Base of a walking robot's foot. Datum: on the underside, below the ankle; x sideways, y back, z up.

- A rubber sole of 112 × 242 mm is bonded below, from y = −163 to 79. Its corner radii are 52 mm at the toe and 34 mm at the heel.
- Roll axis: along y at z = 40. A 10 mm pin runs in two bushes of 12 mm outside diameter; the ankle's cross needs 40 mm between their seats.
- Two push rods end in balls at x = ±28, y = 36, z = 40. Each is held by an M8 screw from the side, with its inner spacer seated at x = ±19.
- Shoe covers are screwed from below with 2.9 mm screws at (±29, −96), (±25, −138), (±38, −68), (±41, −4) and (±14, 60). The first two pairs have bosses that end at z = 17; the others rest on the plate.
- The toe edge can carry 540 N, three times that on landing.
- 800 a year.

Standing on the toe edge puts 540 N × 137 mm = 74 N m into the foot just ahead of the front pin lug. A flat 5 mm plate would see about 158 MPa there, and 475 on landing, close to the yield of 7075-T6. A rib 22 mm wide and 12 mm high, running 105 mm toward the toe, brings this down to about 50 and 150 MPa. The rib runs on from lug to lug. A bare plate would see the higher stresses there too, and be too limp: about 54 N m over 40 mm would bend it 1.5° and close the lugs by 1 mm at the roll axis, where the ankle's cross has only 0.2 mm of play. The roll joint would jam when the robot stands on the toe edge. At 12 mm high the rib would still let the lugs close by 0.18 mm on landing, so between them it is 18 mm high, which stays 6 mm clear below the cross at full roll. The lugs then close by 0.02 mm, and by 0.07 mm on landing, with about 27 and 82 MPa between them. These sums count on the plate's whole width, so landing is still to be tested.

The plate backs the whole sole, so the shoe covers carry no weight. Plate, rib and pivots are milled as one piece, because a bolted-on ankle block would have to pass the same moment through screws.

Two lugs hold the roll pin's bushes. The rear one widens into a 38 mm post, threaded M8 from both sides for the push rods, so their force goes straight into the plate.

Four pads, 12 mm high, meet the toe cap's bosses. The cover screws' heads are sunk from below, clear of the sole.

The part in build123d (millimetres):

```python
"""Foot plate. Backs the whole sole, so that the shoe's covers, which stand on it, carry nothing.
Drawn from the floor, so the brief's datum, on the underside, lies at z = 10."""

from build123d import *

X = Vector(1, 0, 0)
Y = Vector(0, 1, 0)
BOTH = (1, -1)
DOWN = (Align.CENTER, Align.CENTER, Align.MAX)
THROUGH = 400
ANKLE_Z = 50  # roll axis above the floor
H7 = 0.01
LEAD_IN = 0.4
CLEAR = {2: 2.2, 3: 3.4, 4: 4.5, 5: 5.5, 6: 6.6}
BUSH_OD = 12
ROD_M = 8
BALL_W = 12
SPACER_H = 3
HEEL_X, HEEL_Y, HEEL_T = 28, 36, 16  # rod ends at the heel, level with the roll axis
LUG_Y, LUG_T, LUG_R = 20, 6, 11
SOLE, SOLE_Y, SOLE_R, SOLE_T = (112, 242), -42, (52, 34), 10
FOOT_T = 5
FOOT_RIB = (105, 12)
LUG_RIB = 18  # height of the rib between the lugs, clear below the ankle's cross
SHOE_SCREWS = {"Toe cap": ((29, -96), (25, -138)), "Instep cover": ((38, -68), (41, -4)), "Heel cap": ((14, 60),)}
TOE_PAD_D, TOE_PAD_H = 10, FOOT_RIB[1]  # the toe cap stands on pads of the foot plate
WELL_D = 6.4
WELL_FLOOR = 2


def frame(origin, z_dir, x_dir=None):
    return Plane(origin=origin, x_dir=x_dir, z_dir=z_dir).location


def pairs(points):
    """Each point with its mirror image across x = 0."""
    return [(s * x, v) for x, v in points for s in BOTH]


def profile(*points, edge=LEAD_IN):
    """Half section of a turned piece through (diameter, z) points, with its square outside corners chamfered."""
    corners = [Vector(d / 2, z) for d, z in points]
    turn = sum(a.cross(b).Z for a, b in zip(corners, corners[1:] + corners[:1]))
    outline = []
    for a, b, c in zip(corners[-1:] + corners, corners, corners[1:] + corners[:1]):
        u, v = (b - a).normalized(), (c - b).normalized()
        cut = min(edge, 0.4 * (b - a).length, 0.4 * (c - b).length)
        square = edge and b.X > 0 and abs(u.dot(v)) < 0.01 and u.cross(v).Z * turn > 0
        outline += [b - u * cut, b + v * cut] if square else [b]
    return Plane.XZ * Face(Wire.make_polygon(outline))


def round_form(at, *points):
    """Solid through (diameter, z) points, round the z of the place."""
    return Solid.revolve(profile((0, points[0][1]), *points, edge=0), 360, Axis.Z).moved(at)


def cut_round(places, *points):
    """Cuts the round form at each place, whose z looks out of the face."""
    with Locations(*places):
        add(round_form(Location(), *points), mode=Mode.SUBTRACT)


def drilled(places, d, depth):
    cut_round(places, (d, 0), (d, -depth), (0, -depth))


HEEL_HALF = HEEL_X - BALL_W / 2 - SPACER_H
HEEL_SEATS = [frame((s * HEEL_HALF, HEEL_Y, ANKLE_Z), s * X) for s in BOTH]
ROLL_BORE = frame((0, -LUG_Y - LUG_T, ANKLE_Z), -Y)


def footprint(z):
    with BuildSketch(Plane.XY.offset(z)) as outline:
        with Locations((0, SOLE_Y)):
            Rectangle(*SOLE)
        fillet(outline.vertices().group_by(Axis.Y)[-1], SOLE_R[1])
        fillet(outline.vertices().group_by(Axis.Y)[0], SOLE_R[0])
    return outline.sketch


def shoe_bosses(name):
    return [Pos(x, y, SOLE_T + FOOT_T + TOE_PAD_H * (name == "Toe cap")) for x, y in pairs(SHOE_SCREWS[name])]


top = SOLE_T + FOOT_T
with BuildPart() as foot:
    extrude(footprint(SOLE_T), amount=FOOT_T)
    with BuildSketch(Plane.XY.offset(top)):  # lugs of the roll pin; the rear one widens into the post of the rod ends
        with Locations((0, -LUG_Y - LUG_T / 2)):
            Rectangle(2 * LUG_R, LUG_T)
        Polygon((-LUG_R, LUG_Y), (LUG_R, LUG_Y), (HEEL_HALF, HEEL_Y - HEEL_T / 2), (-HEEL_HALF, HEEL_Y - HEEL_T / 2), align=None)
        with Locations((0, HEEL_Y)):
            Rectangle(2 * HEEL_HALF, HEEL_T)
    extrude(amount=ANKLE_Z + LUG_R - 1 - top)
    with BuildSketch(Plane.XY.offset(top)):  # rib to the toe
        with Locations((0, -LUG_Y - LUG_T)):
            Rectangle(2 * LUG_R, FOOT_RIB[0], align=(Align.CENTER, Align.MAX))
    extrude(amount=FOOT_RIB[1])
    with BuildSketch(Plane.XY.offset(top)):  # it runs on from lug to lug, so that they don't close on the ankle's cross
        Rectangle(2 * LUG_R, 2 * LUG_Y)
    extrude(amount=LUG_RIB)
    drilled([ROLL_BORE], BUSH_OD + H7, THROUGH)
    drilled(HEEL_SEATS, ROD_M, HEEL_HALF)
    with Locations(*shoe_bosses("Toe cap")):
        Cylinder(TOE_PAD_D / 2, TOE_PAD_H, align=DOWN)
    cut_round([at for name in SHOE_SCREWS for at in shoe_bosses(name)],
              (CLEAR[3], 0), (CLEAR[3], -WELL_FLOOR), (WELL_D, -WELL_FLOOR), (WELL_D, -FOOT_T - TOE_PAD_H), (0, -FOOT_T - TOE_PAD_H))

result = foot.part
```
